A diver's back frame carries a diving cylinder, and this band holds it there. Ten are needed a year.

Measured from the frame plate's rear face, midway between its two slots:
- The cylinder is 184 mm in diameter, upright, with its axis 101 mm behind that face. A saddle 60 mm wide lies between plate and cylinder.
- The plate is 2 mm thick. It has two upright slots, 33 to 37.5 mm to either side of the middle and 52 mm tall.
- A cam buckle lies on the cylinder's far side. It has three slots 52 mm long and 6 mm wide, with their centres 12 mm apart, and a bar 5 mm wide at each end. One end of the band is fixed to it; the other passes through one slot and under the cam.

The band must squeeze plate, saddle and cylinder together with 1 kN of tension. A gloved diver opens and closes it at every cylinder change, in sea water.

Tension all round, a tight turn through each slot and daily handling call for webbing. It is 50 mm wide to suit the buckle and 1.5 mm thick; 1 kN then gives 1,000 / (50 × 1.5) = 13 MPa. The slots leave 1 mm above and below.

The band starts at the buckle, where it is sewn on, and goes round one side of the cylinder. It enters one slot, crosses in front of the plate, comes out of the other slot and returns round the far side. Because the saddle lies between the slots, the band clamps the plate instead of bending it.

The sewn end needs an eye round a bar: if it stopped flat under the buckle, there would be nothing to stitch and it could not hold the 1 kN. So it goes up through the nearest slot, over the buckle's end bar and back on the band for 50 mm, where it is box-stitched. The eye's two plies share the pull, so the stitches carry 500 N. A box 40 mm square in 3 mm stitches has 4 × 40 / 3 = 53 of them, which makes 9 N each; heavy polyester thread holds over 50 N.

The free end threads through the buckle and lies back on the band for about 170 mm as drawn, and 200 mm once the band is pulled tight, which leaves enough to grip with a glove. The webbing is cut with sealed ends so that it does not fray, and heat-set over a form so that it keeps its course when the cylinder is out.

The part in build123d (millimetres):

```python
"""Cylinder band."""

import math
from build123d import *

Z = Vector(0, 0, 1)


def rounded_path(points, close=False):
    """Straights and arcs through (x, y) or (x, y, corner radius)."""
    spots, edges, stops = [Vector(*p[:2]) for p in points], [], []
    for k, row in enumerate(points):
        here = spots[k]
        if len(row) < 3:
            stops.append((here, None, here))
            continue
        a, b = ((other - here).normalized() for other in (spots[k - 1], spots[(k + 1) % len(spots)]))
        half = math.radians(a.get_angle(b)) / 2
        leg = row[2] / math.tan(half)
        stops.append((here + a * leg, here + (a + b).normalized() * (row[2] / math.sin(half) - row[2]), here + b * leg))
    for k, (start, middle, end) in enumerate(stops):
        if middle is not None:
            edges.append(Edge.make_three_point_arc(start, middle, end))
        following = stops[(k + 1) % len(stops)][0]
        if (close or k < len(stops) - 1) and (following - end).length > 1e-6:
            edges.append(Edge.make_line(end, following))
    return Wire(edges)


def prism(points, start, end, plane=Plane.XY, mode=Mode.ADD):
    """An outline on a plane, extruded from start to end along the plane's normal."""
    outline = Face(rounded_path(points, close=True)).moved(plane.offset(start).location)
    extrude(outline, end - start, dir=plane.z_dir, mode=mode)


def beside(points, distance):
    """The same path, so far to its left."""
    spots, out = [Vector(*p[:2]) for p in points], []
    lefts = [Z.cross((b - a).normalized()) for a, b in zip(spots, spots[1:])]
    for k, row in enumerate(points):
        a, b = lefts[max(k - 1, 0)], lefts[min(k, len(lefts) - 1)]
        spot = spots[k] + (a + b) * (distance / (1 + a.dot(b)))
        out.append((spot.X, spot.Y, *(r - distance * math.copysign(1, a.cross(b).Z) for r in row[2:])))
    return out


def strip(points, thickness, start, end, plane=Plane.XY, mode=Mode.ADD):
    """Bent sheet or webbing along its middle line."""
    prism(beside(points, thickness / 2) + beside(points, -thickness / 2)[::-1], start, end, plane, mode)


PLATE_T = 2
HAT_Y = 70
BAND_W = 50
BAND_X = 36
CYLINDER_D = 184
CYLINDER_Y = 171
WEB_T = 1.5


def both_sides(points):
    return [(-p[0], *p[1:]) for p in points[::-1]] + list(points)


def make_cylinder_band():
    """It starts with an eye round the buckle's end bar and goes round the cylinder, through the frame plate's two slots and across the plate's front; its tail comes through the buckle, over the eye, and lies on the band.
    It is drawn loose, up to 13 off the cylinder. y runs backward, with the plate's rear face at y = 70; z = 0 is the slots' mid-height."""
    inside, outside = HAT_Y - PLATE_T - WEB_T / 2, HAT_Y + WEB_T / 2
    r, lap = (CYLINDER_D + WEB_T) / 2, WEB_T + 0.1
    back = CYLINDER_Y + r
    half = [(BAND_X - 2, inside, 2.5), (BAND_X + 2, outside + 1, 2.5), (r, CYLINDER_Y - 52, 80), (r, back, 62)]
    eye = [(76.1, back + lap - 19), (57.1, back + lap, 62 + lap), (29, back + lap, 6), (22, back + 5.5, 6), (12, back + 5.5, 2.5), (12, back, 2.5)]  # its first 50 are stitched to the band
    tail = [(-12, back, 2.5), (-12, back + 5.5, 2.5), (11, back + 5.5 + lap, 6), (23, back + 5.5 + lap, 6), (30, back + 2 * lap, 6), (r + lap, back + 2 * lap, 62), (r + lap, CYLINDER_Y - 40)]
    with BuildPart() as band:
        strip([*eye, *both_sides(half)[::-1], *tail], WEB_T, -BAND_W / 2, BAND_W / 2)
    return band.part


result = make_cylinder_band(*())
```
